The front wheel of an underwater track slides fore and aft along a steel frame plate to tension the belt. It is held to the plate on one side only, so something must bear on the plate's outer face and keep the wheel upright.

Measured from the wheel's axis:

- The plate has a slot 30.6 mm high and 80 mm long, centred on the axis at mid-travel.
- The wheel's yoke, 48 mm high, faces the plate across a 10 mm gap.
- An M12 bolt on the axis clamps yoke, your part and a slider that runs in the slot.
- Travel is 20 mm each way; the plate ends 68 mm ahead of mid-travel.

In a turn, a side force of 0.6 kN at the floor, 160 mm below the axis, tries to tip the wheel. Motion is slow and rare, in silt, with no regular greasing. 120 a year.

Slow sliding on steel in silty water, with little grease, asks for a bearing metal that neither rusts nor seizes. I mill the pad from phosphor bronze.

Its thickness is the 10 mm gap less 0.3 mm of play: 9.7 mm. The face is 56 mm along the track and 64 mm high. Height matters most, because only what reaches past the slot bears: 16.7 mm above and as much below.

The side force acts 184 mm below the middle of the upper bearing strip, and the two strips' middles are 47 mm apart. So the lower strip takes 0.6 x 184 / 47 = 2.3 kN on about 930 mm², or 2.5 MPa. That is low for bronze.

Fully forward the pad's edge is 48 mm ahead of mid-travel, still 20 mm inside the plate's end. Its corners are rounded to 4 mm, and a 13.5 mm hole passes the bolt.

CAD program (CadQuery, mm):

```python
"""Slide pad."""

import cadquery as cq

CLEAR = {3: 3.2, 6: 6.6, 8: 9, 10: 11, 12: 13.5}
FRAME_GAP = 52
YOKE_GAP = 34
YOKE_T = 8
SLIDE_FACE = (56, 64)
SLIDE_PLAY = 0.3
PAD_T = FRAME_GAP - YOKE_GAP - YOKE_T - SLIDE_PLAY


def make_slide_pad():
    return (
        cq.Workplane("XY")
        .rect(*SLIDE_FACE)
        .extrude(PAD_T)
        .edges("|Z")
        .fillet(4)
        .faces(">Z")
        .workplane(origin=(0, 0, PAD_T))
        .hole(CLEAR[12])
    )


result = make_slide_pad()
```
